In a servo motor with built-in electronics, the largest capacitor hangs from a circuit board through an opening into the winding's space. It needs an enclosure that closes this opening. Heights are from the floor round the opening, lengths from the opening's centre.

- Opening 24 mm along the shaft by 48.6 across at the floor, corners 2.5 mm; it narrows downward by 1.2 degrees a side.
- Two cast screw bosses stand on the floor, one beyond each short side of the opening, 24.9 mm from its centre.
- Capacitor 18.5 x 43 mm, from 6.5 above the floor to 29 below; a foam pad, 2.8 mm thick when free, steadies its end.
- Below the floor, winding and leads come within 13 mm on one side, and a metal shield within 12 mm on the other.
- The shaft bearing's hub lies 35 mm below the floor.
- The circuit board's underside is 6.5 mm above the floor.
- Up to 750 V inside, warm winding outside; no loose wire or dust may pass.
- 2,500 a year.

The enclosure must insulate and stay stiff beside a hot winding, which points to PPS with 40 % glass. A deep box with a closed bottom is a simple injection moulding, parted at its open end.

The body is 23.2 x 47.8 mm, 0.4 mm clear of the opening on each side at the floor, about 0.3 mm at the opening's lower edge, and within the 12 mm to the shield. Walls are 1.5 mm with 0.55 degrees of draft. The inside starts at 20.2 x 44.8 mm, and even at the capacitor's lower end leaves over 0.5 mm a side.

The bottom lies 31 mm below the floor inside, which squeezes the foam pad from 2.8 to 2 mm. Outside it ends at 32.5 mm, clear of the hub.

A rim 1.5 mm thick rests on the floor and is bonded there. On the two short sides it overlaps by only 0.5 mm, so the adhesive must fill the gap as well. It cannot be wider there, as the screw bosses are only 0.1 mm away. If the first castings take that up, the rim needs a shallow hollow opposite each boss to lie flat.

The part in CadQuery (millimetres):

```python
"""Capacitor tub. Shuts the capacitor and the electronics off from the winding.

Drawn upside down: z = 0 is its open end, 1.5 above the floor round the opening, and z runs down toward the shaft.
POCKET_Z and TUB_Z are the heights of that floor and of the tub's underside above the shaft's axis.
"""

import cadquery as cq

POCKET_Z = 67
TUB_L = 23.2
TUB_W = 47.8
TUB_Z = 34.5
TUB_WALL = 1.5
TUB_RIM = 0.9


def drafted(length, width, z0, z1, radius, draft):
    """A block with round corners that has these sizes at z0 and narrows toward z1."""
    profile = cq.Sketch().rect(length, width).vertices().fillet(radius)
    return cq.Workplane("XY", origin=(0, 0, z0)).placeSketch(profile).extrude(z1 - z0, taper=draft)


depth = POCKET_Z - TUB_Z
tub = (
    drafted(TUB_L, TUB_W, TUB_WALL, depth + TUB_WALL, TUB_WALL + 1, 0.55)
    .faces(">Z")
    .edges()
    .fillet(TUB_WALL + 0.5)
)
rim = drafted(TUB_L + 4 * TUB_RIM, TUB_W + 2 * TUB_RIM, 0, TUB_WALL, 3.5, 1)
hollow = (
    drafted(TUB_L - 2 * TUB_WALL, TUB_W - 2 * TUB_WALL, 0, depth, 1, 0.55)
    .faces(">Z")
    .edges()
    .fillet(0.5)
)

result = tub.union(rim).cut(hollow)
```
